The rotating tray arm stands on a tube that must be bolted to the indexer's dial. We need the flange between them.

All positions are from the axis of rotation. The dial is 200 mm in diameter, with four M12 threads on a 120 x 120 mm square and a central spigot 59.6 mm in diameter and 6 mm high. Cables rise through its 50 mm bore. The tube above is 80 mm outside with 6 mm walls and is welded on. During assembly the flange passes down through a collar of 204 mm bore.

It carries 1.7 kN of weight, 191 N m of tilting moment when only one side is loaded, and about 100 N m of indexing torque. One per machine, 60 a year.

The collar allows 204 mm and the dial is 200 mm, so the flange is a 200 mm disc. A 60 mm hole fits over the dial's spigot with 0.4 mm of play, which centres the arm and leaves the cable way open.

Thickness comes from the tilting moment. Shared by two screws across 120 mm, it pulls 191 / 0.12 / 2 = 800 N on each. The screws sit 45 mm outside the tube's wall, so a strip 60 mm wide and 12 mm thick sees about 25 MPa.

The four 13.5 mm holes clear M12 screws, and 8 mm of metal remains outside them. The flange is laser-cut from S235 plate, which welds to the tube and needs no turning at this fit, then painted with the arm.

CAD program (CadQuery, mm):

```python
"""Pivot flange."""

import cadquery as cq

SIDES = (-1, 1)
CLEAR = {3: 3.4, 4: 4.5, 5: 5.5, 6: 6.6, 8: 9, 12: 13.5}
DIAL_D = 200
DIAL_HOLES = (120, 120)
WAY_D = 50
PIVOT_FLANGE_T = 12


def pattern(pitches, centre=(0, 0)):
    """The corners of a rectangle of holes; a pitch of 0 makes it a pair."""
    return sorted({(centre[0] + a * pitches[0] / 2, centre[1] + b * pitches[1] / 2) for a in SIDES for b in SIDES})


flange = (
    cq.Workplane("XY")
    .circle(DIAL_D / 2)
    .circle(WAY_D / 2 + 5)
    .extrude(PIVOT_FLANGE_T)
    .faces(">Z")
    .workplane(origin=(0, 0, PIVOT_FLANGE_T))
    .pushPoints(pattern(DIAL_HOLES))
    .hole(CLEAR[12])
)

result = flange
```
